This piece closes the upper end of a vertical track on which a carriage follows a 6 mm endoscope tube, with up to 24 N along the track, indoors, 100 a year. From the tube's axis (x right, y rear), it locates two 8 mm rods, tapped M4 in their ends, at x ±27 and a 20 mm pipe on the axis, all from below; it meets a back plate at y 23.5 with M4 screws at x ±27, and a sheet guard at y −27 with M4 screws at x −32 and 58, the guard's space running from x −49 to 75. On top sits a funnel with M3 screws at x ±13.5, and a magnet, 6 mm thick and 15 long, must hang 10.8 mm below the underside at (15.5, 9) to hold the parked carriage.

The rods set the accuracy: if they aren't parallel the carriage binds. I therefore mill every seat from the underside in one set-up: 8 mm pockets, 4 mm deep, for the rods, a 20.3 mm pocket, 3 mm deep, for the pipe, and the magnet's pocket. The last is 4.2 mm deep, since 15 minus 10.8 must disappear in the plate.

The thickness of 10 mm comes from the edges. M4 threads go into them front and rear, and 10 mm leaves 3 mm of metal on each side of the thread. The 24 N load asks for far less. 6061 machines cleanly and needs no coat inside the cart.

Each rod is drawn into its pocket by an M4 screw through a 4.5 mm hole. The tube passes a 7 mm hole in the middle, 1 mm wider than itself, and two M3 threads take the funnel. The outline simply fills the space between back plate and guard. The edge threads are tapped afterwards in a jig.

The model, in CadQuery:

```python
"""Top plate."""

import cadquery as cq

SIDES = (-1, 1)  # left, right
PITCH = {3: 0.5, 4: 0.7, 5: 0.8, 6: 1, 8: 1.25, 12: 1.75, 22: 1}
CLEAR = {3: 3.4, 4: 4.5, 5: 5.5, 6: 6.6, 8: 9}
LEAD_IN = 0.5
FRONT = (0, -1, 0)
BACK = (0, 1, 0)
ENTRY_Y = -170
TUBE = 25
FRAME_FRONT = -125
NUT_FLANGE = 1
FRAME_FACE = FRAME_FRONT - TUBE / 2
ROD_D = 8
ROD_X = 27
ROD_SEAT = 4
END_T = 10
PIPE_SEAT = 3
PIPE_SEAT_D = 20.3
END_FRONT = -27
GUARD_SCREWS = 90
SPINE_T, SPINE_X = 8, (-49, 75)
SPINE_BACK = FRAME_FACE - NUT_FLANGE
SPINE_FRONT = SPINE_BACK - SPINE_T
GUIDE_SCREW_X = 13.5
GUIDE_BORE = 7
PARK_AT, PARK_MAGNET, PARK_SEAT = (15.5, 9), (6, 15), 4.2  # it ends 0.4 over a steel bolt on the parked carriage, and holds it with about 7 N


def tapped(body, y, xs, way, thread, depth):
    """Blind threads, drilled three pitches deeper."""
    edge = cq.Workplane(cq.Plane((0, y, END_T / 2), (1, 0, 0), way))
    points = [(x, 0) for x in xs]
    drill = round(thread - PITCH[thread] + 0.001, 1)
    return (
        body.copyWorkplane(edge)
        .pushPoints(points).circle(thread / 2).cutBlind(depth)
        .copyWorkplane(edge)
        .pushPoints(points).circle(drill / 2).cutBlind(depth + 3 * PITCH[thread])
    )


END_BACK = SPINE_FRONT - ENTRY_Y
GUARD_SCREW_X = [sum(SPINE_X) / 2 + s * GUARD_SCREWS / 2 for s in SIDES]


def end_plate():
    """Its inner face lies on z = 0."""
    x0, x1 = SPINE_X
    inner = cq.Workplane("XY")
    rods = [(s * ROD_X, 0) for s in SIDES]
    plate = (
        cq.Workplane("XY", origin=(x0, END_FRONT, 0))
        .box(x1 - x0, END_BACK - END_FRONT, END_T, centered=False)
        .copyWorkplane(inner)
        .pushPoints(rods).circle(ROD_D / 2).cutBlind(ROD_SEAT)
        .faces("<Z").edges("%CIRCLE").chamfer(LEAD_IN)
        .edges("|Z and <Y").fillet(4)
        .copyWorkplane(inner)
        .pushPoints(rods).circle(CLEAR[4] / 2).cutBlind(END_T)
        .copyWorkplane(inner)
        .circle(PIPE_SEAT_D / 2).cutBlind(PIPE_SEAT)
    )
    plate = tapped(plate, END_BACK, [s * ROD_X for s in SIDES], FRONT, 4, 11)
    return tapped(plate, END_FRONT, GUARD_SCREW_X, BACK, 4, 9)


result = (
    end_plate()
    .copyWorkplane(cq.Workplane("XY"))
    .circle(GUIDE_BORE / 2).cutBlind(END_T)
    .copyWorkplane(cq.Workplane("XY"))
    .pushPoints([(s * GUIDE_SCREW_X, 0) for s in SIDES]).circle(3 / 2).cutBlind(END_T)
    .copyWorkplane(cq.Workplane("XY"))
    .pushPoints([PARK_AT]).circle((PARK_MAGNET[0] + 0.1) / 2).cutBlind(PARK_SEAT)
)
```
